Each robot shoulder has a fork with two cheeks, and each cheek needs a cap that hides it. One shape should serve front and back, left and right: 80 a year.

Datum: the shoulder's roll axis, with a measured outward from the cheek's outer face. x points toward the arm.

- Cheek: round, up to 26 mm radius, running straight back to the fork's base at x = -46. The base reaches out no further than a = -8, so the cap may pass over it. M3 threads at x = -28, z = ±14.
- Cable: on the rear cheek a 4 mm cable enters from the base at z = 0 and arches over the face, up to a = 12.
- Arm cover: with the arm overhead, its edge crosses the cap's rim between x = -33 and -12, up to a = -4. It may come from above or below, depending on where the cap sits.

The cap bears no load but knocks. It is seen from all sides and painted.

A closed, rounded form with a 2 mm wall suits printed PA12, and all four places can share one print.

The cap is 25 mm deep, from a = -7.5, where it laps the cheek's edge, to a = 17.5. That leaves 15.5 mm inside over the cheek, enough for the cable's arch at 12. It is 87 mm long and 70 mm high.

Two 10 mm posts stand on the cheek's face round the M3 screws. The screw heads lie deep in bores, 3 mm above the face, so short screws will do.

A slot 7 mm wide at the base end lets the cable in. On the front cheek it stays empty. The rim is cut back between x = -34 and -11 for the arm's cover. Slot and cuts are the same above and below, so the cap can be turned over for the other cheek or the other shoulder.

CAD program (FreeCAD, mm):

```python
"""Shoulder cap, drawn on the rear cheek. y runs along the roll axis, and the cheek's outer face lies at y = 40.5, so a = y - 40.5."""

import math

import FreeCAD as App
import Part
from FreeCAD import Vector

WALL = 2  # printed limb covers
FAR = 400  # beyond any piece
SHOULDER_CAP = ((33, -35, 35, -52, 35, (2.2, 6.5), 0), (44, -35, 35, -52, 35, (2.2, 6.5), 0), (53, -32, 32, -49, 31, (2.2, 6), 0), (58, -25, 25, -41, 21, (2.4, 5), -4))  # along y


def spline(points, start, end):
    """A cubic edge through points at parameters 0, 1, 2..., with the derivatives start and end."""
    poles = [points[0], points[0] + start * (1 / 3), *points[1:-1], points[-1] - end * (1 / 3), points[-1]]
    last = len(points) - 2
    for _ in range(50):  # converges on the poles of the smooth curve
        for k in range(1, last + 1):
            before = 1 / 4 if k == 1 else 1 / 6
            after = 1 / 4 if k == last else 1 / 6
            poles[k + 1] = (points[k] - poles[k] * before - poles[k + 2] * after) * (1 / (1 - before - after))
    curve = Part.BSplineCurve()
    curve.buildFromPolesMultsKnots(poles, [4] + [1] * last + [4], [float(k) for k in range(len(points))], False, 3)
    return curve.toShape()


def station(y, z0, z1, x0, x1, n, mid):
    """The outline across Y at y, widest at x = mid. n: 2 an ellipse, 3 full, 6 nearly square; one for each half."""
    z, half, edges = (z0 + z1) / 2, (z1 - z0) / 2, []
    for high, power in zip((x1 - mid, x0 - mid), n):
        turns = [k * math.pi / 400 for k in range(401)]
        rise = [abs(math.sin(t)) ** (2 / power) if 0 < k < 400 else 0 for k, t in enumerate(turns)]
        wide = [math.copysign(abs(math.cos(t)) ** (2 / power), math.cos(t)) for t in turns]
        fine = [Vector(mid + high * r, y, z + half * w) for w, r in zip(wide, rise)]
        run = [0]
        for a, b in zip(fine, fine[1:]):
            run.append(run[-1] + (b - a).Length)
        points, i = [fine[0]], 0
        for k in range(1, 14):
            s = run[-1] * k / 14
            while run[i + 1] <= s:
                i += 1
            points.append(fine[i] + (fine[i + 1] - fine[i]) * ((s - run[i]) / (run[i + 1] - run[i])))
        points.append(fine[-1])
        way = Vector(math.copysign(run[-1] / 14, high), 0, 0)
        if high < 0:
            # the lower half leads back to the start
            points.reverse()
            way = way * -1
            edges.append(spline(points, way * -1, way))
        else:
            edges.append(spline(points, way, way * -1))
    return Part.Wire(edges)


def even(rows):
    """Rows at even steps, on curves that pass through the given ones and never overshoot them."""
    flat = [(*r[:5], *r[5], r[6]) for r in rows]
    steps = [math.hypot(b[0] - a[0], max(abs(v - u) for u, v in zip(a[1:5], b[1:5]))) for a, b in zip(flat, flat[1:])]
    rates = [[(v - u) / h for u, v in zip(a, b)] for a, b, h in zip(flat, flat[1:], steps)]
    between = [[2 * p * q / (p + q) if p * q > 0 else 0 for p, q in zip(a, b)] for a, b in zip(rates, rates[1:])]
    slopes, out, count = [rates[0], *between, rates[-1]], [], min(max(round(sum(steps) / 14), 12), 36)
    for i in range(count):
        s, k = i * sum(steps) / (count - 1), 0
        while k < len(steps) - 1 and s > steps[k]:
            s, k = s - steps[k], k + 1
        t, h = s / steps[k], steps[k]
        blend = (1 + 2 * t) * (1 - t) ** 2, t * t * (3 - 2 * t), t * (1 - t) ** 2 * h, t * t * (t - 1) * h
        r = [sum(w * v for w, v in zip(blend, four)) for four in zip(flat[k], flat[k + 1], slopes[k], slopes[k + 1])]
        out.append((*r[:5], (r[5], r[6]), r[7]))
    return out


def body(rows, wall=0):
    """A smooth solid through rows (place, two ranges across, n, mid). With wall, the room inside, open at the start and shut at the end."""
    if wall:
        near = [(rows[max(k - 1, 0)], rows[min(k + 1, len(rows) - 1)]) for k in range(len(rows))]
        insets = [[wall * min(math.hypot(1, (b[i] - a[i]) / (b[0] - a[0])), 3) for i in range(1, 5)] for a, b in near]
        rows = [(r[0], r[1] + i[0], r[2] - i[1], r[3] + i[2], r[4] - i[3], *r[5:]) for r, i in zip(rows, insets)]
        rows[0] = (rows[0][0] - 1, *rows[0][1:])
        rows[-1] = (rows[-1][0] - wall, *rows[-1][1:])
    return Part.makeLoft([station(*r) for r in even(rows)], True, False, False, 8)


def rounded_box(length, width, height, corner, radius):
    """A box with its long edges rounded."""
    box = Part.makeBox(length, width, height, corner)
    return box.makeFillet(radius, [e for e in box.Edges if e.Length > 100])


DRUM_HALF = 31.5  # half the length of the shoulder's roll module, which lies centred in its fork
FORK_BASE = (-46, -37)
CAP_SCREWS = ((-28, -14), (-28, 14))  # x, z of the M3 button screws
JOINT = DRUM_HALF + 9
HEAD = JOINT + 3
CLEAR, WIDE = 3.4, 6.2  # diameters round the screws and their heads


def cylinders(diameter, start, end):
    """Cylinders along y on the screws' axes."""
    return [Part.makeCylinder(diameter / 2, end - start, Vector(x, start, z), Vector(0, 1, 0)) for x, z in CAP_SCREWS]


# posts reach from the cover's wall down to the frame, round its screws
room = body(SHOULDER_CAP, WALL)
for post in cylinders(10, JOINT, JOINT + 120):
    room = room.cut(post)

cap = body(SHOULDER_CAP).cut(room)
cap = cap.cut(rounded_box(FORK_BASE[0] + FAR, 27, 7, Vector(-FAR, 20, -3.5), 3))
cap = cap.cut(rounded_box(23, 16.8, 2 * FAR, Vector(-34, 20, -FAR), 2))  # the arm's cover passes here with the arm overhead
for hole in cylinders(CLEAR, JOINT - 0.1, HEAD) + cylinders(WIDE, HEAD, HEAD + 30):
    cap = cap.cut(hole)

result = cap
Part.show(result)
```
